The tilting wrist housing of a robot is both carried and turned by this piece. The floor of the gear room is zero: a taper bearing of 90 bore lies 0 to 23 below it, then a lip seal for a 90 shaft, and at 38 below it the housing's seat, a 90 recess 3 deep. That seat has six M10 threads on a radius of 32, at 45°, 90°, 135° and opposite, and two 10 mm dowels 64 apart, at 0° and 180°, which stand 12 out of it. Above the floor, a pinion of module 3 with 16 teeth, 20° and shift +0.3 meshes from 2 to 30, at 123 off centre; the room is 52 deep, but from 32 to 51 a wheel 182.8 across, on the pinion's shaft, turns over this piece. Torque peaks at 1.8 kN m both ways, and backlash is held to 0.02. Gear oil must not reach the housing through the screw holes. The maker can't grind gear teeth. Allow for 400 a year.

I make gear and pivot as one piece, because a joint between them would add play. It is turned from 16MnCr5, hobbed with 66 teeth and case-hardened; a gear shop grinds the flanks.

The journal is 90 across and reaches 38 mm down to the housing. A 104 collar, 2 high, bears on the bearing and keeps the teeth off the floor.

Six M10 at about 45 kN each, with a friction of 0.15, hold 1.3 kN m. The two dowels take the remaining 0.5: 7.8 kN each, or 99 MPa in shear. To share that load, their holes are both round and closely placed. The screw holes leave 6.5 mm of wall to the 40 bore and 7.5 to the outside.

The screw heads sit at the bottom of an 85 recess, 22 deep. A pressed-in cap closes it and keeps the oil off the screws.

The model, in CadQuery:

```python
"""Tilt output wheel."""

import math
import cadquery as cq

CONE_GRIP = 0.02
LEAD = 0.5  # lead-in chamfer
FORK_JOINT = 169
EAR_FAR = (64, 82)


def polar(r, angle):
    return r * math.cos(math.radians(angle)), r * math.sin(math.radians(angle))


def gear_outline(plane, module, teeth, shift, backlash):
    """Involute spur teeth, 20 degrees."""
    angle = math.radians(20)
    pitch_r = module * teeth / 2
    base, root = pitch_r * math.cos(angle), pitch_r - module * (1.25 - shift)
    high = pitch_r + module * (1 + shift)
    involute = lambda a: math.tan(a) - a
    thick = (module * (math.pi / 2 + 2 * shift * math.tan(angle)) - backlash) / (2 * pitch_r) + involute(angle)
    half = lambda r: math.degrees(thick - involute(math.acos(min(base / r, 1))))
    on = lambda r, side, tooth: polar(r, tooth * 360 / teeth + side * half(r))
    middle = (root + high) / 2

    outline = plane.moveTo(*on(root, -1, 0))
    for k in range(teeth):
        if k:
            outline = outline.lineTo(*on(root, -1, k))
        outline = (
            outline.threePointArc(on(middle, -1, k), on(high, -1, k))
            .lineTo(*on(high, 1, k))
            .threePointArc(on(middle, 1, k), on(root, 1, k))
        )
    return outline.close()


GEAR_ROOM = 52
SECOND_PINION_SPAN = (2, 30)
MODULE, TEETH, SHIFT, SLOW_MESH = 3, 66, -0.3, 0.01  # SLOW_MESH: off each gear's tooth
TIP = MODULE * (TEETH + 2 * (1 + SHIFT))
EAR_PILOT = 3
SCREW_GRIP, SCREW_CLEARANCE = 46, 11
FAR_EAR_SCREWS = [polar(32, a) for a in (45, 90, 135, 225, 270, 315)]
FAR_EAR_DOWELS = [(32, 0), (-32, 0)]
DOWEL_D, DOWEL_DRILL_D, DOWEL_DEPTH = 10, 9.8, 13.6

TILT_WHEEL_END = EAR_FAR[1] - EAR_PILOT - (FORK_JOINT - GEAR_ROOM)
END_CAP = (85, 10)  # the cap keeps the oil off the screws

seat_r, shoulder_r, tip_r = (90 + CONE_GRIP) / 2, 52, TIP / 2
bore_r, cap_r = 20, END_CAP[0] / 2
low, high = SECOND_PINION_SPAN
cap_floor = TILT_WHEEL_END + SCREW_GRIP

TILT_WHEEL_SECTION = [
    (seat_r - LEAD, TILT_WHEEL_END),
    (seat_r, TILT_WHEEL_END + LEAD),
    (seat_r, 0),
    (shoulder_r - LEAD, 0),
    (shoulder_r, LEAD),
    (shoulder_r, low),
    (tip_r - LEAD, low),
    (tip_r, low + LEAD),
    (tip_r, high - LEAD),
    (tip_r - LEAD, high),
    (cap_r + LEAD, high),
    (cap_r, high - LEAD),
    (cap_r, cap_floor),
    (bore_r + LEAD, cap_floor),
    (bore_r, cap_floor - LEAD),
    (bore_r, TILT_WHEEL_END + LEAD),
    (bore_r + LEAD, TILT_WHEEL_END),
]

wheel = cq.Workplane("XZ").polyline(TILT_WHEEL_SECTION).close().revolve(360, (0, 0, 0), (0, 1, 0))

screw_holes = (
    cq.Workplane("XY", origin=(0, 0, TILT_WHEEL_END))
    .pushPoints(FAR_EAR_SCREWS)
    .circle(SCREW_CLEARANCE / 2)
    .extrude(SCREW_GRIP)
)
wheel = wheel.cut(screw_holes)

dowel_hole = (
    cq.Workplane("XZ")
    .polyline([
        (0, 0),
        (DOWEL_D / 2, 0),
        (DOWEL_D / 2, DOWEL_DEPTH),
        (DOWEL_DRILL_D / 2, DOWEL_DEPTH),
        (0, DOWEL_DEPTH + 0.6 * DOWEL_DRILL_D / 2),
    ])
    .close()
    .revolve(360, (0, 0, 0), (0, 1, 0))
)
for x, y in FAR_EAR_DOWELS:
    wheel = wheel.cut(dowel_hole.translate((x, y, TILT_WHEEL_END)))

tooth_gaps = (
    gear_outline(cq.Workplane("XY", origin=(0, 0, low)), MODULE, TEETH, SHIFT, SLOW_MESH)
    .moveTo(0, 0)
    .circle(TIP / 2 + 1)
    .extrude(high - low)
)
wheel = wheel.cut(tooth_gaps)

result = wheel
```
